A window cleaning robot's suction fan needs a cover that also carries its motor; the yearly number is 50,000. On a flat deck, taken as Z = 0, stand a centring ring 69.4 mm across and 1.2 high and four bosses for 2.9 mm screws, 9 mm high, at radius 41.5 and 10°, 100°, 190° and 280°; inside spins an impeller 64 mm across, its back plate reaching Z = 10.3 and its hub, 7 mm across, Z = 12.5, at 22,000 rpm; its neck turns in a hole in the deck with 0.5 mm of room all round. The motor weighs 108 g, is 38 mm across with its edges rounded to 1 mm, and stands with its face at Z = 15.5 (boss 13 x 2 mm, two M3 threads 25 apart, shaft down), wires pass it 24 to 29 mm from the axis on both sides at Z = 19, and the 4 l/s of exhaust must leave round 65° and 245°, to cool two drive motors beside the fan.

The cover has to hold motor and impeller on one axis above the deck. I mould it in ABS as a round cap with 2 mm walls, so one tool sets both the motor's seat and the bore that fits the deck's ring, with about 0.3 mm of play all round, less than the 0.5 mm round the impeller's neck.

Inside it is at least 69.7 mm across, nearly 3 mm clear of the impeller. The roof's underside lies at Z = 13.5, 1 mm above the hub; the heads of the motor's M3 screws, 2.4 mm high, hang beside the hub and clear the back plate by 0.8 mm. The roof is 2 mm thick, so the motor's boss fills its hole and ends flush.

Two outlets, 26 mm wide and 8 high, face 65° and 245°. Above the deck's ring they leave about 350 mm² together, so the exhaust blows out at 11 m/s. They are open at the lower edge and need no slides.

Four lugs rest on the bosses. A collar surrounds the motor with 0.4 mm of room, and a fence on each side, 31 mm from the axis, keeps the wires beside it.

The model, in CadQuery:

```python
"""Fan housing. The deck's top, Z = 0 in the brief, lies here at DECK_TOP, Z = 41."""

import math
import cadquery as cq

WALL = 2
RIB = 1.2
DRAFT = 0.8
WALL_FILLET, RIB_FILLET = 1, 0.6  # inside corners of the mouldings
DECK_Z = 39
DECK_TOP = DECK_Z + WALL
LUG_D = 8.6
HOUSING_D, HOUSING_TOP, HOUSING_ROUND, HOUSING_LUG_Z, COLLAR_TOP = 74, 56.5, 3.5, 50, 64
FAN_LUG_R, FAN_LUG_ANGLE, OUTLET_ANGLE, OUTLET_W, OUTLET_TOP = 41.5, 10, 65, 26, 49
FENCE_Y, FENCE_L = 31, 10
FAN_MOTOR_D = 38
FAN_BOSS_D = 13
FAN_HOLES = 25
CLEAR = 3.2


def level(z):
    return cq.Workplane("XY", origin=(0, 0, z))


def peg(d, root, tip):
    """A drafted boss or core on the axis, d across at the tip and wider toward the root."""
    height = abs(tip - root)
    root_radius = d / 2 + height * math.tan(math.radians(DRAFT))
    return cq.Workplane(
        obj=cq.Solid.makeCone(root_radius, d / 2, height, cq.Vector(0, 0, root), cq.Vector(0, 0, tip - root))
    )


waist = HOUSING_LUG_Z + WALL / 2
r, lean = HOUSING_D / 2, math.tan(math.radians(DRAFT))
housing = (
    cq.Workplane("XZ")
    .polyline([
        (0, DECK_TOP),
        (r + 0.1 - (waist - DECK_TOP) * lean, DECK_TOP),
        (r + 0.1, waist),
        (r, HOUSING_TOP),
        (0, HOUSING_TOP),
    ])
    .close()
    .revolve(360, (0, 0, 0), (0, 1, 0))
)

# screw lugs, filleted where they meet the wall
lugs = (
    level(HOUSING_LUG_Z)
    .polarArray(FAN_LUG_R - 3, FAN_LUG_ANGLE, 360, 4)
    .slot2D(6 + LUG_D - 1, LUG_D - 1)
    .extrude(WALL)
)
housing = (
    housing.union(lugs)
    .edges()
    .filter(
        lambda e: abs(math.hypot(e.Center().x, e.Center().y) - r) < 0.2
        and 0.1 < abs(e.Center().z - waist) < WALL / 2 + 0.1
    )
    .fillet(RIB_FILLET)
)
housing = housing.faces(">Z").edges().fillet(HOUSING_ROUND)

# hollow inside
cavity = (
    peg(HOUSING_D - 2 * WALL - 0.3, DECK_TOP, HOUSING_TOP - WALL)
    .faces(">Z")
    .edges()
    .fillet(HOUSING_ROUND - WALL)
)
housing = (
    housing.cut(cavity)
    .faces("<Z")
    .edges(cq.selectors.RadiusNthSelector(0))
    .chamfer(0.4)
)

# collar round the motor
collar = peg(FAN_MOTOR_D + 4, HOUSING_TOP, COLLAR_TOP).cut(peg(FAN_MOTOR_D + 0.8, COLLAR_TOP, HOUSING_TOP))
reach = FAN_MOTOR_D / 2 + 3
housing = (
    housing.union(collar)
    .edges(
        cq.selectors.BoxSelector(
            (-reach, -reach, HOUSING_TOP - 0.1), (reach, reach, HOUSING_TOP + 0.1), boundingbox=True
        )
    )
    .fillet(WALL_FILLET)
)

# fences that keep the wires beside the collar
fences = (
    level(HOUSING_TOP)
    .pushPoints([(0, -FENCE_Y), (0, FENCE_Y)])
    .rect(FENCE_L, RIB + 0.2)
    .extrude(COLLAR_TOP - HOUSING_TOP, taper=DRAFT)
)
housing = (
    housing.union(fences)
    .edges("%LINE")
    .filter(lambda e: abs(e.Center().z - HOUSING_TOP) < 0.01)
    .fillet(RIB_FILLET)
)

# two outlets, which blow at the drive motors
outlets = (
    level(DECK_TOP)
    .polarArray(HOUSING_D / 2 - WALL, OUTLET_ANGLE, 360, 2)
    .rect(4 * WALL, OUTLET_W)
    .extrude(OUTLET_TOP - DECK_TOP, taper=DRAFT)
)
screw_holes = (
    level(HOUSING_LUG_Z)
    .polarArray(FAN_LUG_R, FAN_LUG_ANGLE, 360, 4)
    .circle(CLEAR / 2)
    .extrude(WALL)
)
motor_holes = (
    level(HOUSING_TOP - WALL)
    .circle((FAN_BOSS_D + 0.1) / 2)
    .pushPoints([(FAN_HOLES / 2, 0), (-FAN_HOLES / 2, 0)])
    .circle(CLEAR / 2)
    .extrude(WALL)
)

result = housing.cut(outlets).cut(screw_holes).cut(motor_holes)
```
